Five circular knives on the lower shaft of a slitter shear coated battery foil, 50 to 200 µm thick, against thin upper knives that springs press sideways on them with 44 N each. Each is clamped on a 55 mm shaft with a 6 mm key, in a gap of 2 mm between rings 99.6 in diameter that carry the foil; on the cutting side the ring steps down to 90, so that the upper knife can overlap by up to 0.4. The coating is abrasive and its dust conducts, the shaft turns at about 13 rpm, and 200 knives are needed a year.

An abrasive coating would soon blunt a steel edge, so the knife is tungsten carbide, sintered to a blank and ground on rim, bore and both faces. Carbide is brittle, and the shape is kept plain for that reason: a flat disc 100 in diameter and 2 thick, with a 55 bore and one keyway whose inside corners have a radius of 0.5, as cracks start from sharp ones.

The rim stands (100 - 99.6) / 2 = 0.2 above the rings, so the foil lies on the cutting edge and is hardly lifted by it.

Both edges are left square, without a chamfer. That gives a clean shear against the upper knife, and the disc can be turned over when the first edge is worn. After that it is sharpened on its faces, because taking 0.4 off the diameter would sink the edge level with the rings. A shim ring as thick as what was ground off then goes beside the knife, on the side away from the cut. Without it the rings would close up: with 0.1 off each knife, every strip would be 0.1 narrower and the fifth cut 4 x 0.1 = 0.4 out of place.

CAD program (OpenSCAD, mm):

```openscad
// Lower knife.

$fn = 360;

KEY = [6, 2.8];  // DIN 6885: width, depth in the hub
KEY_R = 0.5;  // radius of the keyway's inside corners
KNIFE_D = 100;
ARBOR_D = 55;
LOWER_T = 2;

module keyway(diameter, key, root) {
    width = key[0];
    depth = diameter / 2 + key[1];
    translate([-width / 2, 0])
        offset(r = root) offset(delta = -root)
            square([width, depth]);
}

linear_extrude(height = LOWER_T)
    difference() {
        circle(d = KNIFE_D);
        circle(d = ARBOR_D);
        keyway(ARBOR_D, KEY, KEY_R);
    }
```
